Each wheel of a small robot car has nine free rollers. A roller is a soft TPE tread on a hard core, and this part is the core.

- It turns on a fixed steel pin, 1.5 in diameter, between two ABS lugs whose faces are 22.3 apart.
- The tread is moulded over it afterwards: 21.4 long, 8.8 across its middle and 6.2 across its ends. It must not creep along the core or come off.
- The roller carries 2.5 N across its axis and pushes against a lug with 2 N.
- It turns at up to about 1,800 rpm, dry, and must not rock on the pin.
- Needed: 72,000 a year, so each must be very cheap.

Polypropylene runs dry on a steel pin and bonds with a suitable grade of TPE, so the core needs neither a bush nor a primer.

It is 21.8 long. That leaves 0.5 of end play between the lugs and lets the core stand out 0.2 past the tread at each end, so the hard plastic takes the thrust.

The outside swells from 4.2 at the ends to 4.6 in the middle. The swell keys the tread against sliding, and as it slopes about 1° each way it is also the draft for a mould parted at the middle.

The bore is parallel, 1.7 over its whole length. With 0.2 of play along 21.8 the roller can tilt only about half a degree. Two mould pins meet halfway to form it, and 0.3 chamfers help the steel pin in. Behind the chamfers the wall is 1.25 at the ends.

CAD program (FreeCAD, mm):

```python
"""Roller core."""

import FreeCAD as App
import Part
from FreeCAD import Vector

CORE_L, CORE_END_D, CORE_MID_D = 21.8, 4.2, 4.6  # the swell keys the tyre
CORE_BORE = 1.7  # parallel, so that the roller doesn't rock: 0.2 of play on the pin
CORE_LEAD = 0.3


def roller_core_body():
    lower = Part.makeCone(CORE_END_D / 2, CORE_MID_D / 2, CORE_L / 2, Vector(0, 0, -CORE_L / 2))
    upper = Part.makeCone(CORE_MID_D / 2, CORE_END_D / 2, CORE_L / 2)
    return lower.fuse(upper).removeSplitter()


core = roller_core_body()
core = core.cut(Part.makeCylinder(CORE_BORE / 2, CORE_L, Vector(0, 0, -CORE_L / 2)))
bore_edges = [
    e for e in core.Edges
    if isinstance(e.Curve, Part.Circle) and abs(e.Curve.Radius - CORE_BORE / 2) < 1e-4
]
core = core.makeChamfer(CORE_LEAD, bore_edges)

result = core
Part.show(result)
```
